Front shell of the column that carries a table tennis robot's head above its ball hopper. Datum: the column's vertical axis, y rearward, z from the robot's feet.

- A rear shell meets it at y 0.
- Hopper: top at z 228, with 3 mm ears at x ±50, y 0, z 237. Below its top, the hopper's rear wall is an arc of 157 mm radius about y 129, out to x ±65 and down to a funnel, which meets it at z 125 to 127 where x is negative and climbs to z 133 at x 48 and 145 at x 65; it must be covered.
- Bearing housing: 3 mm ears at x ±52, y -25, z 345 and 372; a deck reaching y -62; a servo reaching y -59 down to z 337.
- All ears have 3.9 mm holes along y and are clamped between the shells.
- A 48 mm ball tube on the axis needs steadying. Its queue should show from z 233 to 323.
- The turning neck needs an 84 mm opening at z 395. Nothing may rise above z 405.
- Load, shared with the rear shell: 14 N and 4.4 N m about the axis.
- Balls drop past the front. 3,000 a year.

Falling balls need room, so the front is scooped: at the hopper's top it stands only 31 mm ahead of the axis, which leaves 4.5 mm between the 2.5 mm wall and the ball tube. Higher up it swings forward and clears the servo.

ABS, moulded and drawn forward, suits this curved shell and its light load. The same moulding runs on down as an apron over the hopper's rear wall to the funnel, so no joint is left there to catch a ball. The apron reaches x ±65 all the way down, as far as the wall's arc does: narrowed to 48 mm each side of the axis, it would leave a strip about 17 mm wide bare on each side. Its foot follows the funnel about 2 mm above it, from z 129 at x -65 to z 147 at x 65.

Bosses 7.2 mm across end at the six ears, with 2.8 mm pilot holes for 3.5 mm screws from behind. The two at the foot, which pass the load to the hopper, have webs. A rib at z 290 fits round the tube with 0.2 mm play. The slot is 20.5 mm wide: the queue shows, but no ball fits through. At the top a round step rises into a lip at z 402.

The model, in CadQuery:

```python
"""Column front."""

from math import acos, cos, hypot, radians, tan
import cadquery as cq

WALL = 2.5
DRAFT = 0.6
LARGE_PILOT, LARGE_BOSS = 2.8, 7.2  # for 3.5 thread-forming screws
HOPPER_TOP = 228
RACE_TOP = 116
SEAM = 395
COLUMN_ROWS = [(222, 68, 76), (252, 71.5, 80), (282, 73.5, 84), (312, 73.5, 86), (342, 71.5, 86), (372, 66.5, 83), (402, 59.5, 77)]  # height, half width, front
SCOOP_Y, SCOOP_R, SCOOP_PLAN_R = -31, 158, 160
APRON = [(-65, HOPPER_TOP), (-65, 129), (-38, 126.6), (-28, 126.6), (0, 127.1), (38, 131.6), (48, 135.2), (65, 147), (65, HOPPER_TOP)]  # the column's foot, as wide as the hopper's rear wall and down to about 2 above the funnel
APRON_SEAM, APRON_RIB = 216, (-18, 153)  # a line 12 mm below the hopper's top, and the place and top of a rib at the foot
STEP_R, STEP_Z, STEP_Y, STEP_PLAN_R = 48, 414, -74, 85
STEP_LIP_HALF, STEP_LIP_TOP = 29, 402  # the step rises into a lip under the chin
SIGHT_W, SIGHT_LOW, SIGHT_HIGH = 20.5, 233, 330
NECK_HOLE, RIB_Z, EAR = 84, 290, 3
FOOT_SCREW, DECK_SCREW_X, DECK_SCREW_Z, DECK_EAR_Y = (50, 237), 52, (345, 372), -25
RISER_OUTSIDE = 48
DECK_TOP, DECK = 364, 3


def lean(height, draft=DRAFT):
    return height * tan(radians(draft))


def rect(x0, x1, z0, z1):
    return [(x0, z0), (x1, z0), (x1, z1), (x0, z1)]


def outline(corners, y, inset=0):
    """A wire through corners (x, z) or (x, z, radius), counterclockwise from the front, drawn in by inset."""
    points = [cq.Vector(c[0], y, c[1]) for c in corners]
    turns = []
    for k, corner in enumerate(corners):
        come = (points[k] - points[k - 1]).normalized()
        go = (points[(k + 1) % len(points)] - points[k]).normalized()
        tip = points[k] + cq.Vector(0, -1, 0).cross(come + go) * (inset / (1 + come.dot(go)))
        if len(corner) > 2:
            r, half = corner[2] - inset, acos(come.dot(go)) / 2
            turns.append([tip - come * (r * tan(half)), tip + (go - come).normalized() * (r / cos(half) - r), tip + go * (r * tan(half))])
        else:
            turns.append([tip])
    edges = []
    for turn, after in zip(turns, turns[1:] + turns[:1]):
        if len(turn) == 3:
            edges.append(cq.Edge.makeThreePointArc(*turn))
        edges.append(cq.Edge.makeLine(turn[-1], after[0]))
    return cq.Wire.assembleEdges(edges)


def block(start, end, corners, draft=DRAFT):
    """The outline drawn along y, narrowing from start to end by the draft."""
    wires = [outline(corners, start), outline(corners, end, lean(abs(end - start), draft))]
    return cq.Workplane(obj=cq.Solid.makeLoft(wires, True))


def boss(x, z, start, end, d, draft=DRAFT):
    """A round boss or core pin of diameter d at start, which widens toward end."""
    height = start - end
    cone = cq.Solid.makeCone(d / 2, d / 2 + lean(height, draft), height, cq.Vector(x, start, z), cq.Vector(0, -1, 0))
    return cq.Workplane(obj=cone)


def pilot(x, z, mouth, floor, d):
    """A cored hole for a thread-forming screw."""
    return boss(x, z, mouth, floor, d + 0.05, -0.55)


def half_oval(height, half, reach, past):
    """The front half of the shell's section, from past behind the parting to reach before it."""
    rise = reach + past
    quarter = [(1, 0), (0.947, 0.392), (0.74, 0.74), (0.392, 0.948)]  # a slightly full ellipse that leans in from the parting
    points = [cq.Vector(half * u, past - rise * w, height) for u, w in [*quarter, (0, 1), *[(-u, w) for u, w in quarter[::-1]]]]
    ways = [cq.Vector(-0.008 * half, way * 0.395 * rise, 0) for way in (-1, 1)]
    curve = cq.Edge.makeSpline(points, tangents=ways, parameters=list(range(9)), scale=False)
    return cq.Wire.assembleEdges([curve, cq.Edge.makeLine(points[-1], points[0])])


def slopes(rows, k, column):
    """How much thicker a wall measures in a level section where its row slopes."""
    a, b = rows[max(k - 1, 0)], rows[min(k + 1, len(rows) - 1)]
    return hypot(1, (b[column] - a[column]) / (b[0] - a[0]))


COLUMN_SCREWS = [(side * FOOT_SCREW[0], FOOT_SCREW[1], 0, EAR / 2 - lean(FOOT_SCREW[1] - HOPPER_TOP - 3.5)) for side in (-1, 1)] + \
                [(side * DECK_SCREW_X, z, DECK_EAR_Y, EAR / 2 - lean(abs(z - DECK_TOP + DECK / 2) - 5)) for side in (-1, 1) for z in DECK_SCREW_Z]  # x, z, the ear's y and half thickness


def column_form(inset):
    """The front half of the column as a solid, drawn in by inset."""
    levels = []
    for k, (height, half, front) in enumerate(COLUMN_ROWS):
        levels.append(half_oval(height, half - inset * slopes(COLUMN_ROWS, k, 1), front - inset * slopes(COLUMN_ROWS, k, 2), 1 + inset / 2))
    top = SEAM - inset
    above = (
        cq.Workplane("YZ")
        .polyline([(10, top + lean(10)), (-100, top - lean(100)), (-100, 420), (10, 420)])
        .close()
        .extrude(90, both=True)
    )
    scoop = cq.Solid.makeTorus(SCOOP_PLAN_R + SCOOP_R, SCOOP_R + inset, cq.Vector(0, SCOOP_Y + SCOOP_PLAN_R, HOPPER_TOP), cq.Vector(0, 0, 1))
    step = boss(0, STEP_Z, -50, -100, 2 * (STEP_R + inset), 1).cut(step_form(inset))
    return cq.Workplane(obj=cq.Solid.makeLoft(levels)).cut(above).cut(cq.Workplane(obj=scoop)).cut(step)


def apron_form(inset):
    """The scoop's face carried on down into the hopper, as a solid behind it."""
    r, height = SCOOP_PLAN_R - inset, HOPPER_TOP - RACE_TOP
    face = cq.Solid.makeCone(r, r + lean(height), height, cq.Vector(0, SCOOP_Y + SCOOP_PLAN_R, HOPPER_TOP), cq.Vector(0, 0, -1))
    return cq.Workplane("XZ", origin=(0, 5, 0)).polyline(APRON).close().extrude(55).intersect(cq.Workplane(obj=face))


def step_form(inset):
    return cq.Workplane("XY", origin=(0, STEP_Y + STEP_PLAN_R, 350)).circle(STEP_PLAN_R - inset).extrude(130)


def lip_lane():
    """Behind the lip, where the column's top falls toward the seam."""
    lane = block(STEP_Y, 1, rect(-STEP_LIP_HALF - 0.5, STEP_LIP_HALF + 0.5, SEAM - 0.8, STEP_LIP_TOP + 1), -0.55)
    return lane.intersect(step_form(WALL))


def apron_rib():
    x, top = APRON_RIB
    corners = [(x - 5, 127.2), (x + 5, 127.2), (x + 4, top, 3.8), (x - 4, top, 3.8)]
    return block(SCOOP_Y + 5, SCOOP_Y - 2, corners, 8)


# bosses, and the rib that steadies the ball tube
thin = lean(90, 0.55)
rib_level = cq.Workplane("XY", origin=(0, 0, RIB_Z - 5))
inside = (
    cq.Workplane("YZ")
    .polyline([(-90, RIB_Z - 1.5), (0, RIB_Z - 1.5 + thin), (0, RIB_Z + 1.5 - thin), (-90, RIB_Z + 1.5)])
    .close()
    .extrude(90, both=True)
    .cut(cq.Workplane("XY", origin=(0, 0, RIB_Z - 5)).circle((RISER_OUTSIDE + 0.4) / 2).extrude(10))
    .cut(rib_level.polyline([(-34, -1), (-32, 46), (10, 46), (12, -1)]).close().extrude(10))
)
for x, z, y, half in COLUMN_SCREWS:
    inside = inside.union(boss(x, z, y - half, -90, LARGE_BOSS))
for x, z, _, _ in COLUMN_SCREWS[:2]:  # webs on the two bosses at the foot
    inside = inside.union(block(-90, -2, rect(x - 1.7, x + 1.7, HOPPER_TOP, z + 18), 0.55))
inside = inside.intersect(column_form(WALL / 2))

# the shell, before the parting and above the hopper
part = (
    column_form(0)
    .cut(column_form(WALL))
    .intersect(cq.Workplane("XY", origin=(0, -100, HOPPER_TOP)).box(200, 100, 200, centered=(True, False, False)))
    .cut(cq.Workplane("XY", origin=(0, 0, SEAM - 5)).circle(NECK_HOLE / 2).extrude(10))
    .union(inside)
)

# the apron and its seam line
part = part.union(apron_form(0).union(apron_rib()).cut(apron_form(WALL)))
wide = 0.2 + lean(50)
groove = (
    cq.Workplane("YZ")
    .polyline([(0, APRON_SEAM - 0.2), (0, APRON_SEAM + 0.2), (-50, APRON_SEAM + wide), (-50, APRON_SEAM - wide)])
    .close()
    .extrude(70, both=True)
    .cut(apron_form(0.5))
)
part = part.cut(groove)

# the lip
arch = [(-STEP_LIP_HALF, SEAM - 2), (STEP_LIP_HALF, SEAM - 2), (STEP_LIP_HALF - 12, STEP_LIP_TOP, 20), (12 - STEP_LIP_HALF, STEP_LIP_TOP, 20)]
lip = block(STEP_Y + 10, STEP_Y - 1, arch).intersect(step_form(0.1)).cut(step_form(WALL + 0.5))
part = part.union(lip).cut(lip_lane())

# the sight slot
grow = 2 * lean(75)
sight = (
    cq.Workplane("XZ", origin=(0, -15, (SIGHT_LOW + SIGHT_HIGH) / 2))
    .slot2D(SIGHT_HIGH - SIGHT_LOW, SIGHT_W, 90)
    .workplane(offset=75)
    .slot2D(SIGHT_HIGH - SIGHT_LOW + grow, SIGHT_W + grow, 90)
    .loft(ruled=True)
)
part = part.cut(sight)

for (x, z, y, half), depth in zip(COLUMN_SCREWS, (15, 15, 31, 23, 31, 23)):
    part = part.cut(pilot(x, z, y - half, y - half - depth, LARGE_PILOT))

result = part
```
